Each arm of a drone plugs into the centre frame by a tube, which also carries the motor leads. Distances are from the aircraft's upright axis, along the arm.
- Two clamps, each 12 mm wide with a 28 mm bore, at 92 and 130 mm.
- At 92 mm, a fixed 3 mm dowel stands up from below to the height of 12 mm under the tube's axis, and an M3 screw comes down from above. They set the arm's angle and lock it; with the screw out, the arm must slide outward.
- The plastic arm has a 28.4 mm sleeve from 185 mm to a shoulder at 233 mm, with a 3 mm cross pin from below at 215 mm.
- Two rotors at 552 mm lift up to 98 N together.
- Each of the two motors has three 4.5 mm leads with a 13 × 16 mm plug. Both plugs must pass through, one after the other, and two 1 mm lamp leads run there too. An edge bush will be bought to suit.
- Keep clear of everything inside 80 mm.
- 200 a year, outdoors.

Bending is greatest at the outer clamp's edge, 136 mm out: 98 N × 416 mm = 41 N m. A 28 × 2 mm tube has a section modulus of 992 mm³ and so sees 41 MPa, well within 6061-T6. Its 24 mm bore passes the first plug, whose diagonal is 20.6 mm. The second lies low in the bore on its 16 mm side and reaches 4.1 mm above the axis. The 7.9 mm left over it take the first motor's three leads side by side, and the lamp's two.

Stock tube is sawn and faced to 148 mm. It reaches from 85 mm to the sleeve's shoulder, so 48 mm are bonded, and the 0.2 mm gap all round takes the glue.

A plain hole for the dowel would trap the arm. I mill a 3.1 mm slot that is open at the inner end and has its round end centred at 92 mm. The dowel sets angle and depth as the arm slides in, and a 3.4 mm hole above it takes the lock screw. A 3.1 mm hole at 215 mm is for the cross pin. The inner end has a 0.8 mm chamfer to find the clamps.

The model, in FreeCAD:

```python
"""Root tube. Bonded and pinned in the plastic arm's sleeve. Its open slot takes the fixed dowel, and the hole over that the lock screw: with this out and the clamps slack, the arm slides out."""

import FreeCAD as App
import Part
from FreeCAD import Vector

CLEAR = {3: 3.4, 4: 4.5}  # clearance holes for M3 and M4
LEAD_IN = 0.8
ROOT_PIN_X = 215
DOWEL_HOLE = 3.1
TUBE_D, TUBE_WALL, TUBE_FROM, TUBE_TO = 28, 2, 85, 233
CLAMP_RS = (92, 130)

start, along = Vector(TUBE_FROM, 0, 0), Vector(1, 0, 0)
tube = Part.makeCylinder(TUBE_D / 2, TUBE_TO - TUBE_FROM, start, along)
tube = tube.cut(Part.makeCylinder(TUBE_D / 2 - TUBE_WALL, TUBE_TO - TUBE_FROM, start, along))
rim = [
    e
    for e in tube.Edges
    if isinstance(e.Curve, Part.Circle)
    and abs(e.Curve.Radius - TUBE_D / 2) < 1e-6
    and abs(e.CenterOfMass.x - TUBE_FROM) < 1e-6
]
tube = tube.makeChamfer(LEAD_IN, rim)

r = DOWEL_HOLE / 2
slot_from, slot_to = 2 * TUBE_FROM - CLAMP_RS[0], CLAMP_RS[0]
a, b = Vector(slot_from, -r, 0), Vector(slot_to, -r, 0)
c, d = Vector(slot_to, r, 0), Vector(slot_from, r, 0)
outline = Part.Wire([
    Part.LineSegment(a, b).toShape(),
    Part.Arc(b, Vector(slot_to + r, 0, 0), c).toShape(),
    Part.LineSegment(c, d).toShape(),
    Part.LineSegment(d, a).toShape(),
])
slot = Part.Face(outline).extrude(Vector(0, 0, -TUBE_D))
pin_hole = Part.makeCylinder(r, TUBE_D, Vector(ROOT_PIN_X, 0, -TUBE_D))
screw_hole = Part.makeCylinder(CLEAR[3] / 2, TUBE_D, Vector(CLAMP_RS[0], 0, 0))

result = tube.cut(slot).cut(pin_hole).cut(screw_hole)
Part.show(result)
```
